Patients who cannot close their hand are held to the grip of an arm trainer by two overlapping straps. This is the outer one. The datum is the grip's end face.

1. The grip is 82 mm long. It is a hollow shell in two halves with a 2.5 mm end wall. Where the halves meet, this wall has a slot 40.4 mm wide and 2.5 mm high.
2. The strap must come out when the halves are unscrewed, and not otherwise.
3. The other strap comes from the opposite end and passes inside this one. They close with 25 mm hook-and-loop tape, sewn on, 1 mm thick on each.
4. A carer slides a limp hand in with one hand free, so the strap must stand open by itself.
5. It may be pulled with 150 N.
6. It lies against skin and is wiped with disinfectant.
7. 8,000 a year.

A strap that stands open has to keep its own shape, which webbing would not do. This one is moulded in its curve from soft TPE, which is also easy to wipe.

Inside the grip it ends in a head 7.5 mm high and 3 mm thick. The head overhangs the 2.5 mm slot by 2.5 mm above and below, so it cannot pull through but lifts out when the halves part. At 150 N the overhang presses on the wall with 150 / (2 x 2.5 x 40) = 0.75 MPa.

Outside, the band bends down on a 5 mm radius, runs straight for 33 mm and then arches through 150 degrees at a radius of 48.75 mm. That carries it round the hand and over the other strap.

It is 2.5 mm thick and 40 mm wide at the grip, and 31 mm wide over the arch. This leaves 3 mm beside the tape on each edge. The pull there is 150 N / 77.5 mm² = 1.9 MPa.

CAD program (CadQuery, mm):

```python
"""Outer hand strap."""

import math

import cadquery as cq

GRIP_WALL = 2.5
GRIP_Y = (-30, 52)
BAND_T, BAND_W, BAND_NARROW, BAND_STEP, BAND_BEND, BAND_LEG = 2.5, 40, 31, 5, 5, 33
BAND_HEAD = (3, 7.5)  # a thick head lies behind the grip's end wall
BAND_WRAP = 150
TAPE_T = 1
BAND_OUT = 0.5  # from the grip's end to the bend
BAND_ARCH = (GRIP_Y[1] - GRIP_Y[0] + BAND_T) / 2 + BAND_OUT + BAND_BEND + TAPE_T


def on_arc(centre, radius, angle):
    """The point at an angle, in degrees, on an arc."""
    a = math.radians(angle)
    return centre[0] + radius * math.cos(a), centre[1] + radius * math.sin(a)


t, r, bend_z = BAND_T, BAND_ARCH, -BAND_BEND - BAND_T / 2
leg_y, foot, wall = BAND_OUT + BAND_BEND, bend_z - BAND_LEG, GRIP_WALL + 0.1
bend, arch = (BAND_OUT, bend_z), (leg_y - r, foot)

band = (
    cq.Workplane("YZ")
    .moveTo(-wall, t / 2)
    .lineTo(BAND_OUT, t / 2)
    .threePointArc(on_arc(bend, BAND_BEND + t, 45), (leg_y + t, bend_z))
    .lineTo(leg_y + t, foot)
    .threePointArc(on_arc(arch, r + t, -BAND_WRAP / 2), on_arc(arch, r + t, -BAND_WRAP))
    .lineTo(*on_arc(arch, r, -BAND_WRAP))
    .threePointArc(on_arc(arch, r, -BAND_WRAP / 2), (leg_y, foot))
    .lineTo(leg_y, bend_z)
    .threePointArc(on_arc(bend, BAND_BEND, 45), (BAND_OUT, -t / 2))
    .lineTo(-wall, -t / 2)
    .close()
    .extrude(BAND_W / 2, both=True)
)
head = (
    cq.Workplane("YZ")
    .center(-wall - BAND_HEAD[0] / 2, 0)
    .rect(*BAND_HEAD)
    .extrude(BAND_W / 2, both=True)
    .edges("|X")
    .fillet(0.5)
)

side = [(BAND_W / 2, BAND_HEAD[1]), (BAND_W / 2, foot + BAND_STEP), (BAND_NARROW / 2, foot), (BAND_NARROW / 2, foot - 2 * r)]
outline = (
    cq.Workplane("XZ")
    .polyline(side + [(-x, z) for x, z in reversed(side)])
    .close()
    .extrude(3 * r, both=True)
)

result = band.union(head).intersect(outline)
```
